Skin for the little finger of a prosthetic hand. It gives the finger its grip and look, and covers the middle joint.

- Measured from the knuckle: it starts at 21 mm, against a rim about 17.5 mm wide and 18 mm high that leans by 12 degrees. The middle joint is at 36 mm.
- Inside it are a nylon inner segment, 14.5 wide and 13.9 mm high, and an outer one of the same size at the joint, which narrows and ends 33.7 mm beyond the joint.
- The joint bends from about 29 to 118 degrees and spends most of its time near 58. A light spring has to straighten it, so the skin must resist little.
- The next finger is 18.2 mm wide, with its centre 20 mm away. The two must not rub.
- It must stay on in use, and the wearer must be able to change it.
- 300 a year.

A weak spring has to straighten this joint, so softness comes first: silicone of 20 Shore A, pressed over a mandrel, with a wall of 1.6 mm.

I mould it already bent by 58 degrees, where the finger mostly rests. It then has to stretch only from there toward either end, not through the whole 90 degrees. Over the joint, both skin and bore are slightly higher.

Away from the joint the bore is 0.3 mm smaller all round than the nylon inside, so the sleeve holds by its own stretch and peels off for changing. A closed tip would trap air on the way on, so there is a 1.2 mm vent 12 mm from the tip, on the side away from the next finger.

Outside it is 17.1 mm wide, which leaves over 2 mm to its neighbour. The open end is cut at 12 degrees to meet the rim. The mould parts along the finger's middle, and leaves a seam 0.6 mm wide and 0.2 mm high.

The model, in build123d:

```python
"""Little finger sleeve."""

import functools
import math
from bisect import bisect
from build123d import *

CUT, KEEP = Mode.SUBTRACT, Mode.INTERSECT
FINGERS = {"Index": (30, 44, 25, 42, 1), "Middle": (10, 44, 24, 45, 1), "Ring": (-10, 41, 23.5, 42, 1), "Little": (-30, 36, 21, 35, 0.94)}
FINGER_W = 18.2
FINGER_H = 17.6
FINGER_FULL = 2.6
BEND = 58
SLEEVE_WALL = 1.6
CUFF_LEAN = 12
KNUCKLE_ROUND = 1.5
KNUCKLE_FAN = 4.5
SLEEVE_SEAM = (0.6, 0.2)
SLEEVE_VENT = (12, 1.2)  # from the tip, and its diameter: it lets the air out when the sleeve is pulled on
TIP_SHAPE = [(0, 1, 1), (0.3, 0.95, 0.97), (0.6, 0.85, 0.91), (0.8, 0.87, 0.93), (1, 0.83, 0.9)]  # share of the length, of the height, of the width


def swung(point, degrees):
    """A point (x, z) of a finger, flexed toward the palm."""
    c, s = math.cos(math.radians(degrees)), math.sin(math.radians(degrees))
    return point[0] * c + point[1] * s, point[1] * c - point[0] * s


def polar(radius, degrees):
    return radius * math.cos(math.radians(degrees)), radius * math.sin(math.radians(degrees))


def block(xs, ys, zs, mode=Mode.ADD, corner=0, along=Axis.Z):
    (x0, x1), (y0, y1), (z0, z1) = sorted(xs), sorted(ys), sorted(zs)
    box = Solid.make_box(x1 - x0, y1 - y0, z1 - z0, Plane((x0, y0, z0)))
    add(box.fillet(corner, box.edges().filter_by(along)) if corner else box, mode=mode)


def about(size, middle=0):
    return middle - size / 2, middle + size / 2


def between(rows, places):
    """The rows at these values of their first column, on curves that never overshoot the given ones."""
    way = 1 if rows[-1][0] > rows[0][0] else -1
    rates = [[(v - u) / (b[0] - a[0]) for u, v in zip(a, b)] for a, b in zip(rows, rows[1:])]
    slopes = [rates[0], *([2 * p * q / (p + q) if p * q > 0 else 0 for p, q in zip(a, b)] for a, b in zip(rates, rates[1:])), rates[-1]]
    out = []
    for place in places:
        k = min(max(bisect([way * r[0] for r in rows], way * place) - 1, 0), len(rows) - 2)
        h = rows[k + 1][0] - rows[k][0]
        t = (place - rows[k][0]) / h
        out.append([(1 + 2 * t) * (1 - t) ** 2 * a + t * (1 - t) ** 2 * h * p + t * t * (3 - 2 * t) * b + t * t * (t - 1) * h * q
                    for a, b, p, q in zip(rows[k], rows[k + 1], slopes[k], slopes[k + 1])])
    return out


def patches(bands):
    """Each band is a few rings of control points, and has four Bezier patches round it."""
    return [Face.make_bezier_surface([(ring + ring)[k:k + 4] for ring in band]) for band in bands for k in (0, 3, 6, 9)]


def patched(bands):
    ends = [Face(Wire([Edge.make_bezier(*(ring + ring)[k:k + 4]) for k in (0, 3, 6, 9)])) for ring in (bands[0][0], bands[-1][-1])]
    return Solid(Shell(patches(bands) + ends)).fix()


def smooth_bands(rings):
    """Bands that run through these rings without a crease."""
    gaps = [sum((q - p).length for p, q in zip(a, b)) for a, b in zip(rings, rings[1:])]
    rates = [[(q - p) / gap for p, q in zip(a, b)] for a, b, gap in zip(rings, rings[1:], gaps)]
    slopes = [rates[0], *([(p * h + q * g) / (g + h) for p, q in zip(a, b)] for a, b, g, h in zip(rates, rates[1:], gaps, gaps[1:])), rates[-1]]
    return [[rings[k], [p + v * gap / 3 for p, v in zip(rings[k], slopes[k])], [p - v * gap / 3 for p, v in zip(rings[k + 1], slopes[k + 1])], rings[k + 1]] for k, gap in enumerate(gaps)]


def bent_ring(x, z, lean, height, width, fullness=FINGER_FULL):
    """Control points of a section of a finger or thumb, square to a line that leans up by so many degrees."""
    up, corner = Vector(-math.sin(math.radians(lean)), 0, math.cos(math.radians(lean))), 2 ** (-1 / fullness)
    reach = (1 - corner) / 0.75
    side = [(corner, -corner), (corner + reach, reach - corner), (corner + reach, corner - reach)]
    return [Vector(x, u * width, z) + up * (v * height) for turn in range(4) for u, v in (swung(point, -90 * turn) for point in side)]


def digit(rows):
    return patched(smooth_bands([bent_ring(*row) for row in rows]))


def domed(row, depth):
    """Rows that close a finger or thumb beyond its last one."""
    x, z, lean, height, width = row
    return [(x + dx, z + dz, lean, height * size, width * size) for size, rise in (polar(1, a) for a in (22, 46, 68, 82)) for dx, dz in [polar(depth * rise, lean)]]


def tip_rows(length, girth, wall):
    """The outer segment, from the middle joint."""
    dome = 8 * girth
    rows = [(t * (length - dome), (1 - h) * 2.5, 0, FINGER_H / 2 * girth * h - wall, FINGER_W / 2 * girth * w - wall) for t, h, w in between(TIP_SHAPE, (0, 0.1, 0.22, 0.4, 0.6, 0.8, 1))]
    return rows + domed(rows[-1], dome - wall)


def sleeve_body(name, wall=0):
    """A finger from its cuff round the middle joint to the tip; with a wall, the room inside."""
    _, reach, cuff, length, girth = FINGERS[name]
    tip, rows = tip_rows(length, girth, wall), []
    ramp = lambda t: KNUCKLE_ROUND * math.log(1 + math.exp(t / KNUCKLE_ROUND))
    bend = lambda t, over: BEND / (1 + math.exp(-t / over))
    for t, z, _, height, width in [(t, *tip[0][1:]) for t in (cuff - reach - 4 - wall, -12.5, -7.5, -3.5)] + tip:
        (dx, dz), lean = swung((ramp(t), z), BEND), bend(t, KNUCKLE_FAN)
        swell = 0.8 * math.exp(-(t / 5) ** 2)
        rows.append((reach - ramp(-t) + dx, dz, -lean, height / math.cos(math.radians(bend(t, KNUCKLE_ROUND) - lean)) + swell, width))
    return digit(rows)


def finger_cuff(name):
    dx, dz = polar(1, -CUFF_LEAN)
    return Plane((FINGERS[name][2], 0, 0), z_dir=(dx, 0, dz))


def sleeve_vent(name):
    _, reach, _, length, _ = FINGERS[name]
    x, z = swung((length - SLEEVE_VENT[0], 0), BEND)
    return Solid.make_cylinder(SLEEVE_VENT[1] / 2, FINGER_W / 2, Plane((reach + x, 0, z), z_dir=(0, -1, 0)))


def seamed(body):
    """The outside of a sleeve, with its seam; body gives its shape so far under the skin."""
    with BuildPart() as outside:
        add(body(-SLEEVE_SEAM[1]))
        block(about(300), about(SLEEVE_SEAM[0]), about(300), KEEP)
        add(body(0))
    return outside.part


def finger_skin(name):
    return seamed(functools.partial(sleeve_body, name))


name = "Little"

with BuildPart() as sleeve:
    add(finger_skin(name))
    split(bisect_by=finger_cuff(name))
    add(sleeve_body(name, SLEEVE_WALL), mode=CUT)
    add(sleeve_vent(name), mode=CUT)

result = sleeve.part
```
